This part holds a steerable camera and its solar panel on a house wall, in sun and rain; 100,000 are needed a year. Measure out from the wall, sideways from the centre line, and up from the camera housing's lower rim. The housing's neck ends 62 mm out and is 45 mm wide there, and with its cap it spans heights 16.5 to 70; four bosses on it, 7.5 mm across and 11 mm long, point at the wall at ±12, heights 27 and 45, each taking a 3.5 mm tapping screw from the wall side, and wires pass an 11 mm hole at height 36. The panel's steel bracket, 45 mm wide and 38 high, needs a flat 38 mm out, centred at height 120, with 3.5 mm tapping screws at ±14 and ±13 from that centre and an M12 socket in the middle. Wind loads the panel with 35 N, up to 110 mm out from the flat. The installer has four 4 mm wall screws.

Both neighbours and the wall can share one hollow ASA moulding, which stands sunlight unpainted. Everything narrows away from the wall, so the mould opens straight along that line. Side walls are 2.2 mm, and up to 3.9 mm where the arm slopes toward the neck; the two faces that carry neighbours are 3.2 mm.

The neck's bosses enter sockets 0.15 mm wider than themselves. The sockets take the weight sideways, and the screws, through 2.5 mm floors, only pull.

At the bracket, 35 N × 110 mm, taken as straight down, tips about its lower edge, 32 mm below the upper screws: 120 N, or 60 N each. Those screws get 7.5 mm bosses with pilot holes 12.5 mm deep, tied to the side walls by ribs. A 12.3 mm hole between them takes the socket.

The plate is 118 × 130 mm. Its corners are sunk to 3 mm, so that a screwdriver reaches the wall screws, and carry slanted slots of 5.5 × 9 mm that forgive a badly drilled hole.

The model, in FreeCAD:

```python
"""Wall arm, laid on its back: x runs sideways, y up from the housing's lower rim, z out from the wall."""

import FreeCAD as App
import Part
from FreeCAD import Vector
from math import copysign, radians, tan

WALL = 2.2
RIB = 1.3
DRAFT = 0.6
LEAN = tan(radians(DRAFT))
SMALL, MEDIUM, LARGE = 2.2, 2.9, 3.5  # tapping screws
PILOT = {SMALL: 1.75, MEDIUM: 2.35, LARGE: 2.85}
BOSS = {SMALL: 4.5, MEDIUM: 6, LARGE: 7.5}
CLEAR = {SMALL: 2.5, MEDIUM: 3.2, LARGE: 4}
GLAND_D = 12.3
BRACKET_Z = 120
BRACKET_HOLES = [(x, BRACKET_Z + z) for x in (-14, 14) for z in (-13, 13)]
PLATE_W, PLATE_H, PLATE_R, PLATE_T, PLATE_MID = 118, 130, 39, 12, 36
EAR_AT, EAR_R, EAR_T = (58, 59), 23.5, 3
SLOT_AT, SLOT_L, SLOT_W, SLOT_ANGLE, PIP_AT = (46.5, 45), 9, 5.5, 50, (-52.5, 38.5)  # slots for 4 mm wall screws
ARM_L = 62
ARM_ROWS = [(9, 102, -21, 96, 36), (20, 84, -8, 94, 24), (32, 70, 4, 91.5, 13), (44, 58, 12, 85, 10.5), (ARM_L, 45, 16.5, 70, 10)]  # out, width, bottom, top, corner
POST_W, POST_BOTTOM, POST_TOP, POST_OUT, POST_EDGE, ARM_WALL = 51, 78, 142, 38, 2, 3.2
PEGS, PEG_L, PEG_FLOOR = [(x, z) for x in (-12, 12) for z in (27, 45)], 11, 2.5  # the housing's screw bosses stand in sockets of the arm
NECK_HOLE, NECK_HOLE_Z = 11, 36  # for the lead and its plug


def cone(points, d0, d1, z0, z1):
    return [
        Part.makeCone(d0 / 2, d1 / 2, abs(z1 - z0), Vector(x, y, z0), Vector(0, 0, z1 - z0))
        for x, y in points
    ]


def boss(points, d, tip, root):
    """A drafted boss or cored well, d across at its tip."""
    return cone(points, d, d + 2 * LEAN * abs(root - tip), tip, root)


def pilot(points, screw, mouth, floor):
    return cone(points, PILOT[screw], PILOT[screw] - 2 * LEAN * abs(floor - mouth), mouth, floor)


def rect(w, l, r, y, z):
    """Wire of a rectangle with round corners, its middle at (0, y, z)."""
    a, b = w / 2, l / 2
    up = Vector(0, 0, 1)
    wire = Part.Wire([
        Part.makeLine(Vector(-a, b - r, 0), Vector(-a, r - b, 0)),
        Part.makeCircle(r, Vector(r - a, r - b, 0), up, 180, 270),
        Part.makeLine(Vector(r - a, -b, 0), Vector(a - r, -b, 0)),
        Part.makeCircle(r, Vector(a - r, r - b, 0), up, 270, 360),
        Part.makeLine(Vector(a, r - b, 0), Vector(a, b - r, 0)),
        Part.makeCircle(r, Vector(a - r, b - r, 0), up, 0, 90),
        Part.makeLine(Vector(a - r, b, 0), Vector(r - a, b, 0)),
        Part.makeCircle(r, Vector(r - a, b - r, 0), up, 90, 180),
    ])
    return wire.translated(Vector(0, y, z))


def block(w, l, r, y, height, taper, edge):
    """A drafted block standing on z = 0, with its upper rim rounded."""
    d = height * tan(radians(taper))
    solid = Part.makeLoft([rect(w, l, r, y, 0), rect(w - 2 * d, l - 2 * d, r - d, y, height)], True, True)
    rim = [e for e in solid.Edges if e.CenterOfMass.z > height - 0.001]
    return solid.makeFillet(edge, rim)


def arm_form(inset=0, sink=0):
    """Plate, arm and pedestal as one solid; with inset and sink, the room inside."""
    plate = block(
        PLATE_W - 2 * inset, PLATE_H - 2 * inset, PLATE_R - inset,
        PLATE_MID, PLATE_T - sink, 1.5, 5 - inset,
    )
    sections = [
        rect(w - 2 * inset, top - bottom - 2 * inset, r - inset, (bottom + top) / 2, out - sink)
        for out, w, bottom, top, r in ARM_ROWS
    ]
    neck = Part.makeLoft(sections, True, False, False, 8)
    post = block(
        POST_W - 2 * inset, POST_TOP - POST_BOTTOM - 2 * inset, 5 - inset,
        (POST_BOTTOM + POST_TOP) / 2, POST_OUT - sink, 1, POST_EDGE - inset / 2,
    )
    ears = cone(
        [(sx * EAR_AT[0], PLATE_MID + sy * EAR_AT[1]) for sx in (-1, 1) for sy in (-1, 1)],
        2 * (EAR_R + inset) - 1, 2 * (EAR_R + inset) + 4, 0 if inset else EAR_T, 30,
    )
    return plate.fuse(neck).fuse(post).cut(ears).removeSplitter()


arm = arm_form().cut(arm_form(WALL, ARM_WALL))

s, r = (SLOT_L - SLOT_W) / 2, SLOT_W / 2
slot_wire = Part.Wire([
    Part.makeLine(Vector(-s, -r, 0), Vector(s, -r, 0)),
    Part.Arc(Vector(s, -r, 0), Vector(s + r, 0, 0), Vector(s, r, 0)).toShape(),
    Part.makeLine(Vector(s, r, 0), Vector(-s, r, 0)),
    Part.Arc(Vector(-s, r, 0), Vector(-s - r, 0, 0), Vector(-s, -r, 0)).toShape(),
])
for sx, sy in ((1, 1), (1, -1), (-1, 1), (-1, -1)):
    slot = Part.Face(slot_wire).extrude(Vector(0, 0, EAR_T))
    slot.rotate(Vector(0, 0, 0), Vector(0, 0, 1), sx * sy * SLOT_ANGLE)
    slot.translate(Vector(sx * SLOT_AT[0], PLATE_MID + sy * SLOT_AT[1], 0))
    arm = arm.cut(slot)
arm = arm.fuse(cone([(PIP_AT[0], PLATE_MID + PIP_AT[1])], 3.8, 2.8, EAR_T, EAR_T + 1))

gland = Part.makeCylinder(GLAND_D / 2, ARM_WALL, Vector(0, BRACKET_Z, POST_OUT - ARM_WALL))
rib_l, rib_w, rib_h = 9 / 2, (RIB + 0.3) / 2, 13.5 - ARM_WALL
lean = rib_h * LEAN
ribs = []
for x, z in BRACKET_HOLES:
    rib = Part.makeWedge(
        -rib_l, 0, -rib_w, lean - rib_w, lean - rib_l,
        rib_l, rib_h, rib_w, rib_w - lean, rib_l - lean,
    )
    rib.rotate(Vector(0, 0, 0), Vector(1, 0, 0), -90)
    rib.translate(Vector(x + copysign(5, x), z, POST_OUT - ARM_WALL))
    ribs.append(rib)
arm = (
    arm.cut(gland)
    .fuse(ribs)
    .fuse(boss(BRACKET_HOLES, BOSS[LARGE], POST_OUT - 14, POST_OUT - ARM_WALL))
    .removeSplitter()
    .cut(pilot(BRACKET_HOLES, LARGE, POST_OUT, POST_OUT - 12.5))
)

peg_holes = [
    Part.makeCylinder(CLEAR[LARGE] / 2, PEG_FLOOR, Vector(x, z, ARM_L - PEG_L - PEG_FLOOR))
    for x, z in PEGS
]
neck_hole = Part.makeCylinder(NECK_HOLE / 2, ARM_WALL, Vector(0, NECK_HOLE_Z, ARM_L - ARM_WALL))
arm = (
    arm.fuse(boss(PEGS, BOSS[LARGE] + 3.8, ARM_L - PEG_L - PEG_FLOOR, ARM_L - ARM_WALL))
    .removeSplitter()
    .cut(boss(PEGS, BOSS[LARGE] + 0.15, ARM_L - PEG_L, ARM_L))
    .cut(cone(PEGS, BOSS[LARGE] + 2.2, BOSS[LARGE], ARM_L, ARM_L - 1.1))
    .cut(peg_holes)
    .cut(neck_hole)
)

result = arm.removeSplitter()
Part.show(result)
```
